A servo motor drives a robot's elbow through a toothed belt. This piece carries the motor and lets us set the belt.

Origin: the motor's axis on its flange face, x toward the driven pulley, in mm. The motor is 60 square and weighs 1.6 kg, centred about 54 behind its face. It has a 50 pilot and four M4 on a 70 circle, and is turned 27° clockwise from the belt line. The arm offers four M4 bosses, level with the motor's face, at x = 44 and 60, y = ±27. The belt runs from 5.5 to 14.5 ahead of that face, with its outer edges at y = ±20.2. It needs ±1.5 of adjustment along x. Peak torque at the motor is about 2 N m on a pulley of 19.1 pitch radius. Enclosed and dry. 1,500 a year.

The bosses lie level with the motor's face, so a flat plate does the job, with no bends. It is 3 mm S355, laser cut and zinc plated, and leaves 2.5 mm to the belt.

The outline joins a 60 mm square, turned 27° with the motor, to a rectangle that reaches x = 67 over the bosses. A 50.3 mm hole takes the pilot, which centres the motor.

Four slots, 7.5 × 4.5 mm, run along x and give M4 screws the ±1.5 mm. They stand at y = ±27, so the 7 mm screw heads pass 3.3 mm outside the belt. Two slots on each side also keep the plate square while it slides.

The loads are small. Peak torque takes a belt pull of 2 / 0.0191 = 105 N; with the set tension, allow twice that, 210 N, on the shaft. The belt's middle runs 8.5 mm ahead of the plate's middle, so this bends the plate with 210 × 0.0085 = 1.79 N m. The motor's overhang gives 1.6 × 9.81 × 0.054 = 0.85 N m. At worst the two add up to 2.64 N m, about 31 MPa in the 57 × 3 mm left beside the slots, where S355 yields at 355.

CAD program (CadQuery, mm):

```python
"""J3 motor plate."""

import cadquery as cq

CLEAR = {3: 3.4, 4: 4.5, 5: 5.5, 6: 6.6, 8: 9, 10: 11}


def grid(us, vs):
    return [(u, v) for u in us for v in vs]


J3_BELT_ANGLE = -12
J3_MOTOR_TURN = 15
J3_PLATE_SLOTS = grid((44, 60), (-27, 27))
PLATE_T = 3
SERVO_400 = {"pilot": 50}

turn = J3_BELT_ANGLE - J3_MOTOR_TURN
motor_end = (
    cq.Workplane("XY")
    .box(60, 60, PLATE_T, centered=(True, True, False))
    .edges("|Z").fillet(7)
    .rotate((0, 0, 0), (0, 0, 1), turn)
)
slotted_end = (
    cq.Workplane("XY")
    .box(67 - 8, 66, PLATE_T, centered=(False, True, False))
    .edges("|Z").fillet(5)
    .translate((8, 0, 0))
)
plate = (
    motor_end.union(slotted_end)
    .faces(">Z").workplane(origin=(0, 0, 0))
    .circle(SERVO_400["pilot"] / 2 + 0.15).cutThruAll()
    .polarArray(70 / 2, 45 + turn, 360, 4).circle(CLEAR[4] / 2).cutThruAll()
    .pushPoints(J3_PLATE_SLOTS).slot2D(CLEAR[4] + 3, CLEAR[4]).cutThruAll()
)

result = plate
```
